- This gear turns with a drive unit's swivel post and drives the encoder that reads the steering angle.
- Encoder gear: module 1, 20°, 27 teeth, 6 mm wide, on an axis 54 mm from the post's.
- Post: 40 mm diameter, with a 5 mm key.
- Datum: top of the post's upper bearing. Its inner ring is 51 mm across outside and turns with the post. A fixed plate with an 80 mm bore surrounds it and stands 0.7 mm higher.
- A locknut above, seated 8 mm over the datum, clamps the gear on the inner ring.
- Springs leave a radius of 50 mm free.
- Motion ±90°; the load is only the encoder's friction. Play at the post should stay below 0.3°.
- 400 a year.

With 54 mm between axes, the gear needs 2 × 54 − 27 = 81 teeth, so the encoder turns three times as far as the post. The tip diameter is 83 mm, wider than the bore of the fixed plate. The teeth must therefore run above that plate.

A hub 2 mm high and 50 mm across lifts them. It rests only on the bearing's inner ring and leaves 1.3 mm between the teeth and the plate. With the 6 mm toothed rim this makes up the 8 mm under the locknut.

The tooth load is tiny, but the nut's clamping force passes through the gear, so I use C45 without hardening. The blank is turned, the teeth are hobbed and the keyway is broached. The key keeps the encoder's zero if the nut is ever loosened. Backlash of 0.1 mm at a radius of 40.5 mm is 0.14° at the post.

CAD program (CadQuery, mm):

```python
"""Angle gear. The underside of its teeth is z = 0; the datum, on which its hub rests, is z = -2."""

import math
import cadquery as cq

SWIVEL_BEARING = (40, 68, 15)
KEY_W = 5
POST_D = 50  # the post's thicker part, below its bearings; the hub is as wide
ANGLE_TEETH = 81
ANGLE_W = 6
ANGLE_HUB = 2
ANGLE_BACKLASH = 0.1


def teeth(module, count, backlash):
    """Involute spur gear, 20 degrees, with a tooth on +x."""
    pitch, angle = module * count / 2, math.radians(20)
    base, root, tip = pitch * math.cos(angle), pitch - 1.25 * module, pitch + module
    involute = lambda a: math.tan(a) - a
    half = lambda r: (math.pi * module - backlash) / (4 * pitch) + involute(angle) - involute(math.acos(min(base / r, 1)))
    polar = lambda r, a: (r * math.cos(a), r * math.sin(a))
    flank, step = (root, pitch - 0.1 * module, tip), 2 * math.pi / count
    outline = cq.Workplane("XY").moveTo(*polar(root, half(root) - step))
    for k in range(count):
        rise, fall = ([polar(r, k * step + s * half(r)) for r in flank] for s in (-1, 1))
        outline = (
            outline.lineTo(*rise[0])
            .threePointArc(rise[1], rise[2])
            .lineTo(*fall[2])
            .threePointArc(fall[1], fall[0])
        )
    return outline.close()


BORE_R = SWIVEL_BEARING[0] / 2 + 0.02
TIP_R = ANGLE_TEETH / 2 + 1
# Half section, (radius, z), with 0.5 chamfers at the bore and 0.3 at the teeth
ANGLE_GEAR = [
    (BORE_R + 0.5, -ANGLE_HUB),
    (POST_D / 2, -ANGLE_HUB),
    (POST_D / 2, 0),
    (TIP_R - 0.3, 0),
    (TIP_R, 0.3),
    (TIP_R, ANGLE_W - 0.3),
    (TIP_R - 0.3, ANGLE_W),
    (BORE_R + 0.5, ANGLE_W),
    (BORE_R, ANGLE_W - 0.5),
    (BORE_R, -ANGLE_HUB + 0.5),
]
ANGLE_KEYWAY_TO = SWIVEL_BEARING[0] / 2 + 2.3

keyway = cq.Workplane("XY").box(ANGLE_KEYWAY_TO, KEY_W, 4 * ANGLE_W, centered=(False, True, True))

result = (
    cq.Workplane("XZ")
    .polyline(ANGLE_GEAR)
    .close()
    .revolve(360, (0, 0, 0), (0, 1, 0))
    .intersect(teeth(1, ANGLE_TEETH, ANGLE_BACKLASH).extrude(ANGLE_W, both=True))
    .cut(keyway)
)
```
